Seal between a mower's fixed tub and the cutter unit that moves down through it. Wet grass and hose water are below, electronics above.

Datum: the cutter's axis, and the underside of the moving unit at its highest position.

- Fixed seat: a ring at 30 mm, 100 to 107 mm across, with a clamping plate 2 mm above it.
- Moving seat: the unit's underside, with a clamping plate 2 mm below it. Four posts of 5.8 mm pass at (±19.5, ±19.5). Keep the middle 42 mm free.
- The unit moves 40 mm down from there.
- Inside: the unit, 54 to 56 mm square with rounded corners, reaches 35.4 mm from the axis.
- Outside: a bore of 100 mm.
- Pull at full stretch: about 25 N at most, since a hand-set detent holds it.
- One per mower, 50,000 a year.

The length has to grow from 30 to 70 mm, more than double, so plain rubber stretch is out and folds must supply it. Five folds, 9.6 mm deep, have ten legs of about 9.9 mm. At the lowest cut these stand at some 40 degrees and are still not straight.

The depth is what the room allows. The inner roots at 36.5 mm radius leave 1.1 mm to the unit's corners, and the outer crests at 49.3 mm leave 0.7 mm to the bore. The legs are 0.8 mm thick to keep the pull low; I estimate 20 N at full stretch, to be tested.

Flat flanges of 2.5 mm at both ends are squeezed to 2 mm, so they seal without glue. The lower one turns inward and has four 6 mm holes for the posts.

EPDM stands water and weather. The piece is compression moulded and stripped off its core.

CAD program (build123d, mm):

```python
"""Cutter bellows, round the cutter's axis. The underside of the moving unit, at its highest position, lies at z = 74 (FLOOR_Z), not at 0."""

import math
from build123d import *

FLOOR_Z = 74
WELL_Z = 104
WELL_R = 50
GUARD_SCREWS = [(i * 19.5, j * 19.5) for i in (1, -1) for j in (1, -1)]
BELLOWS_R, BELLOWS_WALL, FOLDS, FOLD_LAND = (36.5, 46.1), 3.2, 5, 0.5
BELLOWS_FLANGE = 2.5  # both flanges are squeezed to 2


def lean(height, draft):
    return abs(height) * math.tan(math.radians(draft))


def turned(profile, x=0, y=0):
    """A profile of (radius, z) revolved about an upright axis."""
    return Solid.revolve(Face(Wire.make_polygon([(x + r, y, z) for r, z in profile])), 360, Axis((x, y, 0), (0, 0, 1)))


def peg(d, z0, z1, x=0, y=0, draft=0.7):
    """A round of diameter d at z0, narrowing by the draft toward z1."""
    return turned([(0, z0), (d / 2, z0), (d / 2 - lean(z1 - z0, draft), z1), (0, z1)], x, y)


def rod(d, z0, z1, x=0, y=0):
    return peg(d, z0, z1, x, y, 0)


def cut(*solids):
    add(list(solids), mode=Mode.SUBTRACT)


def zigzag(low, high, z0, z1, folds, land=0.8):
    """The folds of a bellows, each with a land at its crest and its root."""
    turns = [(high if k % 2 else low, z0 + (z1 - z0) * k / (2 * folds) + side * land / 2) for k in range(1, 2 * folds) for side in (-1, 1)]
    return [(low, z0), *turns, (low, z1)]


low, high, (root, crest) = FLOOR_Z + 0.2, WELL_Z, BELLOWS_R
outside, inside = (zigzag(root + wall, crest + wall, low, high, FOLDS, FOLD_LAND) for wall in (BELLOWS_WALL, 0))
with BuildPart() as part:
    add(turned([(22, low - BELLOWS_FLANGE), (root + BELLOWS_WALL, low - BELLOWS_FLANGE), *outside, (WELL_R + 4, high), (WELL_R + 4, high + BELLOWS_FLANGE), (root, high + BELLOWS_FLANGE), *inside[::-1], (22, low)]))
    cut(*(rod(6, low - 3, low + 1, x, y) for x, y in GUARD_SCREWS))

result = part.part
```
